In a dry helium drive, a steel yoke is pinned between two round rods in line, slides up and down with them and must not turn about their axis by more than half a degree. Design the piece that it rubs against. Measured from the yoke's mid-plane, its face is at 7 mm and the housing's floor at 8.5 mm. The floor has a 54 mm hole, centred on the crank axis, through a ledge 2.5 mm thick with a ball bearing directly behind. The yoke's ends reach 29 mm to each side, with 5 mm of solid metal beyond the slot, and it travels ±12.5 mm at 60 strokes a minute. A crank pin sweeps a 15.5 mm radius through the middle. The pocket is 66 mm wide. The side load is light. No oil is allowed. 300 a year.

Only 1.5 mm lies between yoke and floor, so the guide is a thin flanged ring. I turn it from bearing-grade PEEK with carbon fibre, graphite and PTFE, which runs dry on steel.

The flange is 1.35 mm thick and leaves 0.15 mm of play. Over the yoke's 29 mm reach, that allows 0.3 degrees of twist. It is 64 mm across, so the tips of the yoke's two ends, at a 31.6 mm radius at the ends of the stroke, still lie on it. The 46 mm bore clears the crank pin and leaves the ring under the solid ends of the yoke.

A spigot 2.3 mm long presses into the 54 mm hole with 0.06 mm of grip and stops 0.2 mm short of the bearing. If the press fit relaxes, the yoke in front still keeps the ring in. The rubbing edges have 0.3 mm chamfers.

CAD program (build123d, mm):

```python
"""Yoke guide. Both ends of the yoke slide on this ring, so that it cannot turn about its rods.

z = 0 is the housing's floor, 8.5 mm from the yoke's mid-plane, and z points toward the yoke.
"""

from build123d import *

case_floor = -8.5
window_d = 54
bush_grip = 0.06
yoke_t = 14
guide_d, guide_bore, guide_spigot_l, guide_play = 64, 46, 2.3, 0.15
guide_t = -case_floor - yoke_t / 2 - guide_play


def step(d, z0, z1, mode=Mode.ADD):
    with Locations((0, 0, (z0 + z1) / 2)):
        Cylinder(d / 2, abs(z1 - z0), mode=mode)


def rim(d, z):
    return [e for e in edges().filter_by(GeomType.CIRCLE) if abs(e.radius - d / 2) < 1e-4 and abs(e.arc_center.Z - z) < 1e-4]


with BuildPart() as p:
    step(guide_d, 0, guide_t)
    step(window_d + bush_grip, -guide_spigot_l, 0)
    Hole(guide_bore / 2)
    chamfer(rim(guide_d, guide_t) + rim(guide_bore, guide_t) + rim(window_d + bush_grip, -guide_spigot_l), 0.3)

result = p.part
```
